A cross frame at x 411 mm from a drone's nose tip holds the lower skins in shape and steadies an equipment floor, whose 9 mm sheet lies at height 226 and has two slots of 40 x 6 mm centred 100 mm either side of the middle. The body there is about 222 mm in half width and 54 at its lowest, and grows by about 0.19 mm a side for each millimetre aft. Its skins are 1.5 mm thick, and under the belly the nose cap ends at x 415 and the belly skin starts at 415.5; two lengthwise beams, 6 mm thick with inner faces 130 mm from the middle, cross the frame between heights 104 and 226 and are notched from below up to 150. In a 6 g landing the equipment ahead presses down with about 1 kN, shared with the beams, and a cable passes on the centreline at height 180; we build 60 a year.

The frame is flat, bonded all round and lightly loaded, so I cut it by laser from 6 mm birch plywood. The thickness matches the floor's slots, and its edge gives the side skins a wide glue line. The outline follows the inside of the skin at the front face, less 0.15 mm for glue. The body widens aft and the edge is cut square, so the gap grows to about 1.3 mm at the rear face, and to 1.8 at the chines: the glue must be epoxy thickened with filler.

The belly skin gets only 1.5 mm of the edge, where the gap is already 1 mm or more, and that is too little to hold it. So I lay a bead of the same epoxy along the belly skin's front edge before it goes on from below, and smooth it from the sides, while they are still open, to a fillet 10 mm high and wide behind the frame. That makes the skin's bond 11.5 mm wide.

It ends at the floor's underside, except for two tenons 40 mm wide that fill the floor's 9 mm. They place the frame without a jig. Slots from height 150 upward halve into the beams' notches, so the frame slides up from below after beams and floor are in. The beams keep their upper 76 mm whole.

A window of 210 x 100 mm saves weight and lets the cable through. Its 40 mm corners avoid sharp starts for cracks. It leaves 26 mm under the floor and about 44 at the belly.

CAD program (build123d, mm):

```python
"""Nose frame. Here x runs across the body from its middle, y is the height, and z runs aft from the frame's front face, 411 behind the nose tip."""

import math
from bisect import bisect
from functools import cache
from build123d import *

LEFT, RIGHT = SIDES = (-1, 1)
BOND = 0.15  # glue line
POD = [
    (0, 0, 348, 348, 0, 0, 0, 0),
    (30, 98, 278, 410, 30, 76, 12, 34),
    (120, 142, 178, 492, 48, 104, 22, 70),
    (260, 186, 98, 584, 62, 130, 30, 110),
    (430, 226, 50, 674, 70, 158, 34, 135),
    (640, 256, 26, 742, 72, 185, 36, 150),
    (850, 270, 20, 784, 72, 202, 36, 156),
    (1060, 274, 20, 801, 72, 212, 36, 160),
    (1300, 275, 20, 804, 72, 215, 36, 160),
    (2050, 275, 20, 804, 72, 215, 36, 160),
    (2400, 275, 20, 795, 72, 215, 34, 151),
    (2640, 270, 26, 786, 70, 208, 32, 144),
    (2880, 246, 76, 762, 64, 186, 30, 120),
    (3150, 194, 184, 708, 54, 142, 26, 88),
    (3450, 124, 356, 644, 46, 88, 24, 64),
    (3660, 82, 448, 610, 40, 52, 22, 54),
]
POD_WALL = 1.5
KEEL = -0.5
NOSE_FRAME = (411, 6)
NOSE_FLOOR_Z = 226
NOSE_FLOOR_T = 9
NOSE_BEAM_Y = 130
NOSE_BEAM_T = 6
NOSE_BEAM_Z = (52, 104, 150)
TENON, TENON_Y, MORTISE_PLAY = 40, 100, 0.17


def patch(x0, x1, y0, y1, r=0, mode=Mode.ADD):
    with Locations(((x0 + x1) / 2, (y0 + y1) / 2)):
        RectangleRounded(abs(x1 - x0), abs(y1 - y0), r, mode=mode) if r else Rectangle(abs(x1 - x0), abs(y1 - y0), mode=mode)


def window(x0, x1, y0, y1, r=0):
    patch(x0, x1, y0, y1, r, Mode.SUBTRACT)


def facing_up(wire):
    face = Face(wire)
    return face if face.normal_at().Z > 0 else -face


def pod_sizes(x):
    """A row of POD at any x, on curves that never overshoot; they run with the root of x, which rounds the nose."""
    roots = [math.sqrt(row[0]) for row in POD]
    k = min(bisect(roots, math.sqrt(x)), len(POD) - 1) - 1
    h = roots[k + 1] - roots[k]
    t, sizes = (math.sqrt(x) - roots[k]) / h, []
    for i in range(1, 8):
        p, q, r = [(POD[j + 1][i] - POD[j][i]) / (roots[j + 1] - roots[j]) for j in (max(k - 1, 0), k, min(k + 1, len(POD) - 2))]
        m0, m1 = [2 * a * b / (a + b) if a * b > 0 else 0 for a, b in ((p, q), (q, r))]
        sizes.append((1 + 2 * t) * (1 - t) ** 2 * POD[k][i] + t * (1 - t) ** 2 * h * m0 + t * t * (3 - 2 * t) * POD[k + 1][i] + t * t * (t - 1) * h * m1)
    return sizes


@cache
def pod_net(x):
    """Control points of the section: shallow vee, chine, side, bevel, shoulder and crown."""
    w, keel, roof, r, shoulder, drop, bevel = pod_sizes(x)
    side = roof - keel - bevel - 1.6 * r
    lean = 0.045 * side
    half = [(0.2 * (w - r), keel), (w - 1.3 * r, keel + 0.13 * r), (w - 0.2 * r, keel + 0.27 * r), (w, keel + 1.3 * r), (w, keel + 1.1 * r + 0.4 * side),
            (w - 0.4 * lean, roof - bevel - 0.1 * side), (w - lean, roof - 0.82 * bevel), (0.7 * shoulder + 0.3 * (w - lean), roof - 0.84 * drop - 0.16 * bevel),
            (shoulder, roof - drop), (0.8 * shoulder, roof - 0.55 * drop), (0.35 * shoulder, roof)]
    return half + [(-y, z) for y, z in reversed(half)]


def pod_point(x, s):
    net, k, t = pod_net(x), math.floor(s), s % 1
    weights = ((1 - t) ** 3, 3 * t**3 - 6 * t * t + 4, -3 * t**3 + 3 * t * t + 3 * t + 1, t**3)
    return Vector(x, *(sum(w * net[(k - 1 + j) % len(net)][i] for j, w in enumerate(weights)) / 6 for i in (0, 1)))


def pod_normal(x, s):
    return (pod_point(x, s + 0.01) - pod_point(x, s - 0.01)).cross(pod_point(x + 0.1, s) - pod_point(x - 0.1, s)).normalized()


def pod_ring(x, s, depth):
    """The point at that depth under the skin, in the plane at x."""
    n = pod_normal(x, s)
    return pod_point(x, s) - Vector(0, n.Y, n.Z) * (depth / (n.Y**2 + n.Z**2))


def quartered(points):
    """A smooth ring through 44 points, in four edges."""
    curve = Edge.make_spline(points, periodic=True, parameters=list(range(45))).geom_adaptor()
    quarters = [([points[(k + j) % 44] for j in range(12)], [Vector(curve.DN(t, 1)) for t in (k, k + 11)]) for k in range(0, 44, 11)]
    return Wire([Edge.make_spline(*quarter, parameters=list(range(12)), scale=False) for quarter in quarters])


def pod_section(x, depth=POD_WALL + BOND):
    """A frame's outline: its x is the aircraft's y, its y the aircraft's z."""
    points = [pod_ring(x, KEEL + k / 2, depth) for k in range(44)]
    return facing_up(quartered([Vector(p.Y, p.Z) for p in points]))


FAR = 1000


def mortise(y0, y1, z0, z1):
    window(y0 - MORTISE_PLAY, y1 + MORTISE_PLAY, z0 - MORTISE_PLAY, z1 + MORTISE_PLAY)


def beam_slots(z0, z1):
    for side in SIDES:
        mortise(*sorted((side * NOSE_BEAM_Y, side * (NOSE_BEAM_Y + NOSE_BEAM_T))), z0, z1)


with BuildPart() as frame:
    with BuildSketch():
        add(pod_section(NOSE_FRAME[0]))
        window(-FAR, FAR, NOSE_FLOOR_Z, FAR)
        for side in SIDES:
            patch(side * (TENON_Y - TENON / 2), side * (TENON_Y + TENON / 2), NOSE_FLOOR_Z - 1, NOSE_FLOOR_Z + NOSE_FLOOR_T)
        window(-105, 105, 100, 200, 40)
        beam_slots(NOSE_BEAM_Z[2], FAR)
    extrude(amount=NOSE_FRAME[1])  # an epoxy fillet, 10 x 10 and not drawn, holds the belly skin to the rear face

result = frame.part
```
